- Fixed axle for loose gears in a small gearbox. There are two places, A and B, and one design should serve both: 400,000 a year.
- Datum: the pin's front end, which is pressed in level with the end of a reamed 2.0 mm hole in a zinc plate. The reamed hole is 1.55 mm deep in place A and 3.85 in place B; below it a blind 1.8 mm drilling runs on for 0.5 mm.
- In place A it also passes a 2.0 mm hole in a web, from 8.25 to 9.9 mm.
- The rear plate's 2.0 mm holes start at 18.15 mm; the motor's face closes them at 21.8 mm.
- The gears have 2.03 mm bores and turn at up to 3,100 rpm, greased.
- Worst bending moment, for an instant only: 0.56 N m, in place B.
- The pin must stay in the front plate while the gears are stacked and the rear plate is lowered on.

The front end must grip and the rest must let gears turn, so the pin has two diameters. The foot is 2.03 over 1.5 mm, 0.03 tight in the zinc and short enough for the shallower hole. The rest is 1.97, which gives the gears 0.06 of play and slips through the web and the rear plate.

Bending sets the material. A 1.97 mm section has a modulus of 0.75 mm³, so 0.56 N m gives about 750 MPa. Soft stainless would stay bent; hardened 420 does not, and it also resists wear from the gear bores.

At 20.5 mm long, the pin enters the rear plate by 2.35 mm and stops 1.3 mm short of the motor. A 0.3 chamfer on that end finds the hole when the plate comes down blind. The foot has a smaller one, 0.2, for pressing in. That leaves its end 1.63 across, which would pass into the 1.8 drilling, so the stroke of the press sets the depth.

Wire is cut and pointed in a header, hardened, then plunge-ground to both diameters at once.

CAD program (build123d, mm):

```python
"""Gear pin. The foot, on z = 0, is pressed into the face plate; the gears run on the rest."""

from build123d import *

RUN = 0.03
PIN_PRESS = 0.03  # ground 2 mm steel in reamed zinc
LEAD = 0.3  # lead-in chamfers
EDGE = 0.1  # broken edges
PIN_D = 2
PIN_L = 20.5
PIN_FOOT = 1.5


def outline(corners, plane=Plane.XZ):
    """A face through corners (u, v). A third number rounds that corner or, if negative, chamfers it."""
    with BuildSketch(plane, mode=Mode.PRIVATE) as sketch:
        with BuildLine():
            Polyline([corner[:2] for corner in corners], close=True)
        make_face()
        for u, v, size in (corner for corner in corners if len(corner) == 3):
            vertex = sketch.vertices().sort_by_distance((u, v, 0))[0]
            if size > 0:
                fillet(vertex, size)
            else:
                chamfer(vertex, -size)
    return sketch.sketch


foot, r = (PIN_D + PIN_PRESS) / 2, (PIN_D - RUN) / 2
with BuildPart() as part:
    revolve(outline([(0, 0), (foot, 0, -2 * EDGE), (foot, PIN_FOOT), (r, PIN_FOOT), (r, PIN_L, -LEAD), (0, PIN_L)]), Axis.Z)

result = part.part
```
